- A shuttle's guide roller turns on an upright M8 screw. One of these pieces enters it from below and one from above, to carry the roller's two ball bearings.
- Datum: the roller's lower face. The roller is 25 mm high.
- Bearings: 15 x 32 x 9 mm, one flush with each face of the roller. Their inner rings are about 20 mm across at the shoulder.
- The supporting lug lies 2 mm below the roller. A spacer, 12 mm outside, presses from 2 mm above it.
- The screw clamps the stack with about 15 kN. The bearings must not feel this, and must not come out of the roller.
- Wet and cold at times, down to -30 degrees C.
- Quantity: 2,400 a year.

The screw's 15 kN needs a path of its own past the bearings. Each sleeve is therefore 14.5 mm long: a 2 mm collar outside the roller and 12.5 mm inside it. The two meet at half height and carry the clamp force from spacer to lug.

The collars stand 25 mm apart, just over the bearings' outer faces, and so keep both in. At 19 mm across they touch the inner rings only.

The seat is 15.01 mm, a light press fit, and the bore 8.2 mm. The 15 kN press hardest where the 12 mm spacer stands on the upper collar, on 60 mm2: 249 MPa. The smallest section is the chamfered inner end, with 101 mm2: 148 MPa. C45 yields at 305 MPa or more, and carries both.

Turning from bar gives collar, seat and bore their common axis. Zinc plating protects the ends, which stay in the open. At 0.008 mm thick it adds 0.016 mm to the seat's diameter, so the seat is turned to 14.994 mm and reaches its 15.01 mm with the zinc on.

The part in OpenSCAD (millimetres):

```openscad
// Roller sleeve, drawn as the lower one. z = 0 is its collar's outer face, 2 mm below the roller's lower face; the upper one is turned over.

$fn = 96;

LEAD_IN = 0.5;
GUIDE_BEARING_BORE = 15;  // 6002
ROLLER_H = 25;
COLLAR_T = 2;
SLEEVE_L = COLLAR_T + ROLLER_H / 2;  // one from each side, so that their collars hold both bearings in

COLLAR_D = 19;
SLEEVE_D = GUIDE_BEARING_BORE + 0.01;
BORE_D = 8.2;

// A turned piece, from the (diameter, z) corners of its half section.
module turned(points) {
    rotate_extrude()
        polygon([for (p = points) [p[0] / 2, p[1]]]);
}

turned([
    [BORE_D, 0],
    [COLLAR_D - 2 * LEAD_IN, 0],
    [COLLAR_D, LEAD_IN],
    [COLLAR_D, COLLAR_T],
    [SLEEVE_D, COLLAR_T],
    [SLEEVE_D, SLEEVE_L - LEAD_IN],
    [SLEEVE_D - 2 * LEAD_IN, SLEEVE_L],
    [BORE_D, SLEEVE_L]
]);
```
